Holder for a micro servo, sunk in the upper face of a right-hand foam wing. Pupils must be able to change the servo from above, with its arm fitted. 200 a year.

Datum: middle of the holder, on the chord plane; x outboard, y aft, z up.

- Servo on its side, output outboard: case 23 (y) x 12 (z), from x −15.5 to 6.5. Lugs 32 long, 2 thick, from x 0.5. Output axis at y −5.5, z 0.
- Arm at x 12.5, 19 mm to the rod, swinging 35° each way from upright.
- Lead enters from inboard at y −8 through an 11 x 6 channel.
- Wing face: z 12 at y −18, z 9.5 at y 18.
- Room in the foam: 45 x 42, down to z −8.
- Stalled at full throw, the servo pushes or pulls the rod with 16 N along y.

Foam can't hold screws or take 16 N from a small case, so the servo sits in a tub that is glued in over its whole outside. The tub is 38 x 36 mm, with 1.8 mm walls and a 1.2 mm floor, and its top is cut to the slope of the wing's face.

For a change from above, the lugs slide down into two slots 2.2 mm wide, between posts. The posts stand 0.1 mm off the case at each end and take the rod's force along y. Two screws beside the lugs go down into the posts, and their heads overlap the lugs and clamp them. Neither screw has to be reached from the side.

The front wall has a notch that clears the arm at full throw, and the inboard wall an opening in line with the lead's channel.

It is printed in PLA on its floor, so the posts and slots need no support.

CAD program (CadQuery, mm):

```python
"""Right servo frame. A tub flush with the wing's face, about its own middle. The servo drops in with its arm on: its lugs slide into two slots,
and two screws from above clamp them to the floor."""

import math
import cadquery as cq

SPAN = 1010
PLATE_T = 2.5
ROOT_X, TIP_X = 55, SPAN / 2 - PLATE_T
ROOT_LE = 125
TIP_LE = 205
HINGE_Y = 348
SWEEP = (TIP_LE - ROOT_LE) / (TIP_X - ROOT_X)
GLUE = 0.1  # bond line
HINGE_T, HINGE_GAP = 6, 1
WING_END = HINGE_Y - HINGE_GAP / 2
ARCH, ARCH_POWER, NOSE_TRIM = 0.163, 0.6, 0.008
SERVO_LEAD_Y = 270
SERVO_WAY = (11, 6)
ELEVON_X = 277
HORN_T = 1.5
SERVO_CASE = (23, 12, 22)
LUG_Z = 16
LUG_T = 2
FRAME_X, FRAME_Y, FRAME_SIZE, FRAME_WALL, FRAME_R = 264.5, 278, (38, 36), 1.8, 3.5
FRAME_FLOOR = 1.2
FRAME_LOW = -SERVO_CASE[1] / 2 - FRAME_FLOOR
SERVO_X = 249
SERVO_SCREW_L = 8
SERVO_SCREW_HEAD = 6
SERVO_SCREW_AT = (SERVO_X + LUG_Z - 2.1, 13.8)  # x, and y each way from the frame's middle
PILOT_D = 1.8  # for 2.2 tapping screws


def leading_edge(x):
    return ROOT_LE + (x - ROOT_X) * SWEEP


def ordinate(x, share, inset=0.0):
    """y and z of the wing's face at a share of the chord, inset under it, and its slope there."""
    chord = WING_END - leading_edge(x)
    arch = ARCH * share**ARCH_POWER - NOSE_TRIM
    slope = ARCH * ARCH_POWER * share ** (ARCH_POWER - 1) * (1 - share) - arch
    depth = inset / math.hypot(1, slope)
    return leading_edge(x) + share * chord + depth * slope, HINGE_T / 2 + chord * arch * (1 - share) - depth, slope


def wing_height(x, y):
    return ordinate(x, (y - leading_edge(x)) / (WING_END - leading_edge(x)))[1]


def slab(x, y, z):
    return cq.Workplane(origin=(x[0], y[0], z[0])).box(x[1] - x[0], y[1] - y[0], z[1] - z[0], centered=False)


FRAME_X0, FRAME_X1 = FRAME_X - FRAME_SIZE[0] / 2, FRAME_X + FRAME_SIZE[0] / 2
FRAME_Y0, FRAME_Y1 = FRAME_Y - FRAME_SIZE[1] / 2, FRAME_Y + FRAME_SIZE[1] / 2

(w, l), case = FRAME_SIZE, SERVO_CASE
lug, screw, top = SERVO_X + LUG_Z - FRAME_X, SERVO_SCREW_AT[0] - FRAME_X, case[1] / 2 - GLUE
corner = lambda x, y: cq.Vector(x - FRAME_X, y - FRAME_Y, wing_height(x, y) + 0.4)
a, b, c = corner(FRAME_X0, FRAME_Y0), corner(FRAME_X1, FRAME_Y0), corner(FRAME_X0, FRAME_Y1)

frame = (
    cq.Workplane(origin=(0, 0, FRAME_LOW))
    .box(w, l, 25, centered=(True, True, False))
    .edges("|Z")
    .fillet(FRAME_R)
    .faces("<Z")
    .edges()
    .chamfer(0.4)
)
cavity = (
    cq.Workplane(origin=(0, 0, FRAME_LOW + FRAME_FLOOR))
    .box(w - 2 * FRAME_WALL, l - 2 * FRAME_WALL, 25, centered=(True, True, False))
    .edges("|Z")
    .fillet(FRAME_R - FRAME_WALL)
)
frame = frame.cut(cavity)

for x0, x1 in ((screw - 3, lug - GLUE), (lug + LUG_T + GLUE, lug + LUG_T + GLUE + FRAME_WALL)):
    for s in (1, -1):
        post = slab((x0, x1), sorted((s * (case[0] / 2 + GLUE), s * (l / 2 - 1))), (FRAME_LOW + 0.5, top))
        frame = frame.union(post.faces(">Z").edges().chamfer(0.3))

above = cq.Workplane(cq.Plane(a, b - a, (b - a).cross(c - a))).rect(200, 200).extrude(50)
frame = frame.cut(above)

screws = cq.Workplane(origin=(screw, 0, top)).rarray(1, 2 * SERVO_SCREW_AT[1], 1, 2)
frame = frame.cut(screws.circle(PILOT_D / 2).extrude(-(SERVO_SCREW_L + 1)))
frame = frame.cut(screws.circle(SERVO_SCREW_HEAD / 2 + 0.2).extrude(10))

way = (
    cq.Workplane("YZ", origin=(-w / 2, SERVO_LEAD_Y - FRAME_Y, 0))
    .box(*SERVO_WAY, FRAME_WALL + 0.5, centered=(True, True, False))
    .edges("|X")
    .fillet(1)
)
frame = frame.cut(way)  # in line with the lead's channel

arm = ELEVON_X - FRAME_X
frame = frame.cut(slab((arm - HORN_T, arm + HORN_T), (-l / 2 - 1, -l / 2 + FRAME_WALL + 1), (8.5, 20)))  # clears the arm at full throw

key = cq.Workplane("XZ", origin=(-w / 2 + 5.5, l / 2, 5)).circle(2).extrude(FRAME_WALL + 0.5)  # glue key
result = frame.cut(key)
```
